Design the tail body that closes a fibre plug's housing and passes a 50 N cable pull into it. From its front face, the housing offers a 3.2 mm square chamber, then from 1.55 to 6.35 mm a slot 3.23 mm wide, widening to 3.31 mm at the rear, and open over the full 4.47 mm height, between two springy side arms; each arm has a window 2.35 mm high from 3.7 to 5.05 mm. A spring of 2.05 mm inside and 2.85 mm outside diameter stands on the front face with up to 6.3 N, a 1.95 mm shank stops there, and a 1.4 mm tube around the fibre slides up to 4.5 mm in. A grooved brass post, 2.8 mm across with a 1 mm bore, starts at 6.75 mm and carries the pull. A soft boot with a 3.8 mm socket goes on from 7.35 mm, and a crimp sleeve begins at 9.85 mm. It works indoors at 0 to 60 °C and must be V-0; 800,000 a year.

V-0 polyamide 6 is moulded directly round the post. The plastic fills the post's groove and locks it for 3.1 mm of its length, with no later joint to make.

The front is 3.05 mm square, a loose fit in the chamber, and leaves a flat face round a 1.6 mm bore for spring and shank. The bore narrows to 1.48 mm at the post, so the core pin draws and the tube still slides.

A tongue, 3.2 mm wide and full height, fills the slot and backs the arms. Two ramped keys, 2.2 mm high, snap into the windows. Their square rear faces overlap the arms by about 0.46 mm, so the 50 N pull and the spring's 6.3 N together give 56.3/(2 × 2.2 × 0.46) = 28 MPa.

Behind a 4.47 mm square flange, a 4.0 mm spigot stretches the boot by 5 %, and a 4.4 mm barb keeps it on. The spigot ends where the crimp sleeve begins.

CAD program (CadQuery, mm):

```python
"""Rear body. Its front face is the spring's seat and the shank's stop."""

import cadquery as cq

FRAME = 4.47
FRAME_R = 0.4
CATCH_Y = 8.6
TIP_TO_CATCH = 10.4
FERRULE_FREE = 4.95
DRAFT = 0.5
FIT = 0.15
CHAMFER = 0.2
HOUSING_LENGTH = 19.5
ARM_Y = 14.7
SOCKET = 3.2
FLANGE_LENGTH = 3
SPRING_FITTED = 7
BODY_BORE, SPIGOT_D, SPIGOT_LENGTH, BARB_Y, BARB = 1.6, 4, 2.5, 1.2, 0.2
KEY_Y, KEY_LENGTH, KEY_WIDTH, KEY_OUT = 17, 1.2, 2.2, 0.5
POST_Y, POST_D, KNURL_LENGTH, TAIL_D, TAIL_LENGTH = 19.9, 2.8, 6.7, 1.65, 3
ANCHOR_GROOVE, YARN_GROOVE, GROOVE_WIDTH, GROOVE_D = 1, 4.4, 1.1, 2.3
CLIP_Y = 14.5
CLIP_LENGTH = 6
BOOT_SOCKET = 3.8
TIP_Y = CATCH_Y - TIP_TO_CATCH
BARREL_Y = TIP_Y + FERRULE_FREE
SPRING_Y = BARREL_Y + FLANGE_LENGTH
BODY_Y = SPRING_Y + SPRING_FITTED
TAIL_Y = KNURL_LENGTH + (POST_D - TAIL_D) / 2
POST_LENGTH = TAIL_Y + TAIL_LENGTH
BOOT_Y = CLIP_Y + CLIP_LENGTH


def across(y):
    """The plane across the plug at y; its normal points to the rear."""
    return cq.Workplane(cq.Plane(origin=(0, y, 0), xDir=(1, 0, 0), normal=(0, 1, 0)))


def barbed(d):
    """Radius and length along the spigot, from the barb's foot to the end of its ramp."""
    return [(d / 2, BARB_Y), (d / 2 + BARB, BARB_Y), (BOOT_SOCKET / 2, SPIGOT_LENGTH)]


def make_crimp_post():
    """Knurl and groove lock it in the rear body, knurl and second groove hold the yarn, and the tail backs the jacket from inside."""
    # The knurl is drawn plain
    post = (
        cq.Workplane("XY")
        .polyline([(0, 0), (POST_D / 2, 0), (POST_D / 2, KNURL_LENGTH), (TAIL_D / 2, TAIL_Y),
                   (TAIL_D / 2, POST_LENGTH - 2 * CHAMFER), (TAIL_D / 2 - CHAMFER / 2, POST_LENGTH), (0, POST_LENGTH)])
        .close()
        .revolve(360, (0, 0, 0), (0, 1, 0))
    )
    grooves = (
        cq.Workplane("XY")
        .pushPoints([(GROOVE_D / 2, ANCHOR_GROOVE), (GROOVE_D / 2, YARN_GROOVE)])
        .rect(POST_D, GROOVE_WIDTH, centered=False)
        .revolve(360, (0, 0, 0), (0, 1, 0))
    )
    return post.cut(grooves)


def body_room():
    """The rear body's bore, in which the guide tube slides."""
    return across(0).circle(BODY_BORE / 2).extrude(POST_Y - BODY_Y, taper=DRAFT)


nose, key_x, key_y = SOCKET - FIT, SOCKET / 2 + KEY_OUT, KEY_Y - BODY_Y
tongue_y, flange_y, spigot_y = ARM_Y + FIT - BODY_Y, HOUSING_LENGTH + FIT - BODY_Y, BOOT_Y - BODY_Y

body = across(0).rect(nose, nose).extrude(tongue_y).edges("|Y").fillet(FRAME_R)
# The tongue fills the housing's slot, and so backs the arms
tongue = across(tongue_y).rect(SOCKET, FRAME).extrude(flange_y - tongue_y)
flange = across(flange_y).rect(FRAME, FRAME).extrude(spigot_y - flange_y).edges("|Y").fillet(FRAME_R)
# Barbed spigot for the boot
spigot = (
    cq.Workplane("XY", origin=(0, spigot_y, 0))
    .polyline([(0, 0), (SPIGOT_D / 2, 0), *barbed(SPIGOT_D), (0, SPIGOT_LENGTH)])
    .close()
    .revolve(360, (0, 0, 0), (0, 1, 0))
)
# Ramped keys snap into the housing's windows
key = (
    cq.Workplane("XY")
    .polyline([(0, key_y), (SOCKET / 2, key_y), (key_x, key_y + KEY_LENGTH - CHAMFER), (key_x, key_y + KEY_LENGTH),
               (0, key_y + KEY_LENGTH)])
    .close()
    .extrude(KEY_WIDTH / 2, both=True)
)

result = (
    body.union(tongue)
    .union(flange)
    .union(spigot)
    .union(key)
    .union(key.mirror("YZ"))
    .cut(body_room())
    .cut(make_crimp_post().translate((0, POST_Y - BODY_Y, 0)))
)
```
